- A removable pin that hangs one end of a platform leg in its frame. It passes through a fork, a joint block and the fork's other ear.
- From the middle of the joint: the block reaches to 23.95 mm on each side, with a 16 mm bore. Dry bushes of 16 mm bore follow, from 24 to 41 mm.
- The ears end at 42 mm on the lower joints and at 41 mm on the upper ones. The same pin has to fit both.
- A 25 mm shaft crosses inside the block. From it, an M8 set screw presses on the pin's middle.
- The leg swings about the pin by up to ±50°, and the turning must happen in the bushes, not in the block.
- Peak load is 18 kN across the pin.
- It must stay in if the set screw works loose, and come out with hand tools.
- 240 a year.

Bending decides the material. Each bush takes 9 kN, with its middle about 14.3 mm outside that of the block's wall, so the pin sees 9,000 × 14.3 / 399 = 320 MPa. Hardened shaft steel carries that and gives the dry bushes a hard surface. Ground to 15.96 mm, it slides through by hand.

A flat in the middle, 1 mm deep, gives the set screw a face to press on. The pin then turns with the block and moves only in the bushes. The flat is 12 mm long for an 8 mm screw, so the pin needn't sit exactly in the middle.

Two grooves of 15.2 mm take standard circlips. They start 42.2 mm from the middle, just outside the wider fork. In the narrower one the clips stand 1.2 mm off, which does no harm while the screw holds. The pin is 92 mm long, which leaves 2.7 mm of metal beyond each groove.

The model, in build123d:

```python
"""Cross pin."""

from collections import namedtuple
from build123d import *

Ear = namedtuple("Ear", "radius bore seat flange wall long")  # an ear, and the flanged bush in it
FRAME_EAR = Ear(17, 16, 18, 24, 1, 17)
YOKE_D = 84
JOURNAL_UNDER = 0.04
PIN_HOLE = 16.5
PIN_FLAT_L = 12
PIN_FLAT_DEEP = 1
PIN_D = FRAME_EAR.bore - JOURNAL_UNDER
Circlip = namedtuple("Circlip", "groove thick back lug lug_w gap hole")
PIN_CLIP = Circlip(15.2, 1, 2.2, 3.7, 3.4, 3.3, 1.7)
PIN_L, PIN_GROOVE_AT, PIN_GROOVE_W = 92, YOKE_D / 2 + 0.2, PIN_CLIP.thick + 0.1  # a circlip outside each ear keeps the pin in


def bevelled(outline):
    """A turned outline of (diameter, z) or (diameter, z, chamfer) corners, with its chamfers cut."""
    points = []
    for k, (d, z, *cut) in enumerate(outline):
        for other in (outline[k - 1], outline[(k + 1) % len(outline)]) if cut else ():
            step = Vector((other[0] - d) / 2, other[1] - z).normalized() * cut[0]
            points.append((d + 2 * step.X, z + step.Y))
        if not cut:
            points.append((d, z))
    return points


def half_section(outline):
    return Face(Wire.make_polygon([(d / 2, 0, z) for d, z in bevelled(outline)]))


def groove(outer, root, low, high):
    return half_section([(outer, low), (root, low), (root, high), (outer, high)])


CROSS_PIN = [(0, -PIN_L / 2), (PIN_D, -PIN_L / 2, 1), (PIN_D, PIN_L / 2, 1), (0, PIN_L / 2)]
PIN_GROOVES = [(side * PIN_GROOVE_AT, side * (PIN_GROOVE_AT + PIN_GROOVE_W)) for side in (1, -1)]
PIN_FLAT = PIN_D / 2 - PIN_FLAT_DEEP

with BuildPart() as pin:
    revolve(half_section(CROSS_PIN), Axis.Z)
    for sides in PIN_GROOVES:
        revolve(groove(PIN_HOLE, PIN_CLIP.groove, *sides), Axis.Z, mode=Mode.SUBTRACT)
    with Locations((0, PIN_FLAT, 0)):
        Box(PIN_D, PIN_D, PIN_FLAT_L, align=(Align.CENTER, Align.MIN, Align.CENTER), mode=Mode.SUBTRACT)

result = pin.part
```
